Here is the front half of a two-part air piston for a 20 mm bore. Datum is the shoulder of the piston rod that it sits against, positive forward.

The rod is 9.98 mm in diameter up to +8 and carries an O-ring there; behind the shoulder a 6 mm stud runs back through both halves. The rear half has an 11.98 mm spigot ending at -4.55, and clamps with 4.2 kN. It carries a ring magnet whose front face needs a stop at -6.05. A slit wear band, 17 mm inside, overlaps the joint and reaches -4.6.

Two polyurethane cups, 20 x 14 x 2.6, face opposite ways and must leave no leak at the joint between the halves. A snap-on stop ring, 18 mm outside, sits with its base at +6. It has a lip of 12 mm bore, 1.2 mm thick, and a 13.2 mm bore beyond, and brings 1.2 kN at every stroke. Plan on 1,500 a year.

Putting both cups on this half keeps the joint behind them out of the leak path. They sit back to back in 3 mm grooves with a 14 mm root, parted by a 1.2 mm land. The rims outside them are 18 mm, so the cups can be stretched over.

The stop ring pushes on the front rim, which overhangs the cup's groove. Taking 1.2 kN about 0.8 mm outside the 14 mm root gives 27 MPa in a rim 2.2 mm thick. A 1.2 mm rim would see 91 MPa, close to the alloy's fatigue strength of about 95 MPa.

The front hub has a 13 mm bead over a 12 mm neck for the stop ring. The 10 mm socket that opens in its end is 8 mm deep, with a 30° lead-in for the rod's O-ring. At the rear, a 12 mm socket, 1.5 mm deep, centres the other half.

It is turned from 6061-T6 bar: outside and grooves in one chucking, then the rear side.

The part in build123d (millimetres):

```python
"""Piston. It carries both cups, so that no air can pass by its joint with the carrier, the rear half; z points forward from the carrier's rear face, and the rod's shoulder is at z = 15."""

import math
from build123d import *

BORE = 20
LEAD_IN = 0.3
BORE_LEAD = 0.8  # 30 degree lead-in for the seals
ROD_D = 10
PISTON_D = BORE - 0.4
PISTON_L = 23  # both together
PISTON_PILOT = 8
PISTON_HOLE = 6.4
HUB_D = 12
HUB_L = 2
BEAD_D = 13
BEAD_L = 0.8
RIM_D = 18
FRONT_RIM_L = 2.2  # it carries the front buffer over the cup's groove
LAND_L = 1.2  # between the two cups
FLANGE_L = 1.4  # of the carrier
CARRIER_D = 12  # its spigot takes the magnet and centres it in the piston
CARRIER_PILOT = 1.5
CUP_ROOT_D = 14
CUP_GROOVE_W = 3
WEAR_ROOT_D = 17
WEAR_GROOVE_W = 7
MAGNET_T = 4
MAGNET_GROOVE_W = MAGNET_T + 0.1  # the nut clamps the metal, not the magnet
WEAR_AT = HUB_L + FLANGE_L
MAGNET_AT = WEAR_AT + WEAR_GROOVE_W / 2  # its middle
PISTON_REAR = MAGNET_AT + MAGNET_GROOVE_W / 2
LAND_AT = PISTON_L - HUB_L - FRONT_RIM_L - CUP_GROOVE_W - LAND_L / 2  # its middle


def tan(degrees):
    return math.tan(math.radians(degrees))


def half_section(corners):
    """Half section of a round piece about z, from its corners (diameter, z)."""
    with BuildSketch(Plane.XZ) as section:
        with BuildLine():
            Polyline([(d / 2, z) for d, z in corners], close=True)
        make_face()
    return section.sketch


def stepped_hole(*corners):
    """The room of a hole under z = 0, from its corners (diameter, depth)."""
    floor = [(0, corners[-1][1])] if corners[-1][0] else []
    with BuildPart() as room:
        revolve(half_section([(d, -depth) for d, depth in [(0, 0), *corners, *floor]]), Axis.Z)
    return room.part


def mouth(d, at=0, lead=LEAD_IN):
    """Corners of a chamfered mouth."""
    return [(d + 2 * lead, at), (d, at + lead)]


def funnel(d, at=0, lead=BORE_LEAD):
    """Corners of a 30 degree lead-in for a seal or a press fit."""
    return [(d + 2 * lead * tan(30), at), (d, at + lead)]


BUFFER_HUB = [(BEAD_D - 2 * LEAD_IN, 0), (BEAD_D, LEAD_IN), (BEAD_D, BEAD_L), (HUB_D, BEAD_L), (HUB_D, HUB_L)]  # corners, from the end inward

heel = LAND_L / 2
cup = [(PISTON_D, heel), (CUP_ROOT_D, heel), (CUP_ROOT_D, heel + CUP_GROOVE_W), (RIM_D, heel + CUP_GROOVE_W)]
with BuildPart() as piston:
    revolve(half_section([
        (0, PISTON_REAR), (WEAR_ROOT_D - 2 * LEAD_IN, PISTON_REAR), (WEAR_ROOT_D, PISTON_REAR + LEAD_IN), (WEAR_ROOT_D, WEAR_AT + WEAR_GROOVE_W), (RIM_D, WEAR_AT + WEAR_GROOVE_W),
        *[(d, LAND_AT - z) for d, z in reversed(cup)], *[(d, LAND_AT + z) for d, z in cup], (RIM_D, PISTON_L - HUB_L),
        *[(d, PISTON_L - z) for d, z in reversed(BUFFER_HUB)], (0, PISTON_L)]), Axis.Z)
    # Pilots for the rod and the carrier, H7, and the hole for the stud
    with Locations((0, 0, PISTON_L)):
        add(stepped_hole(*funnel(ROD_D), (ROD_D, PISTON_PILOT), (PISTON_HOLE, PISTON_PILOT), (PISTON_HOLE, PISTON_L)), mode=Mode.SUBTRACT)
    with Locations(Plane((0, 0, PISTON_REAR), z_dir=(0, 0, -1))):
        add(stepped_hole(*mouth(CARRIER_D), (CARRIER_D, CARRIER_PILOT)), mode=Mode.SUBTRACT)

result = piston.part
```
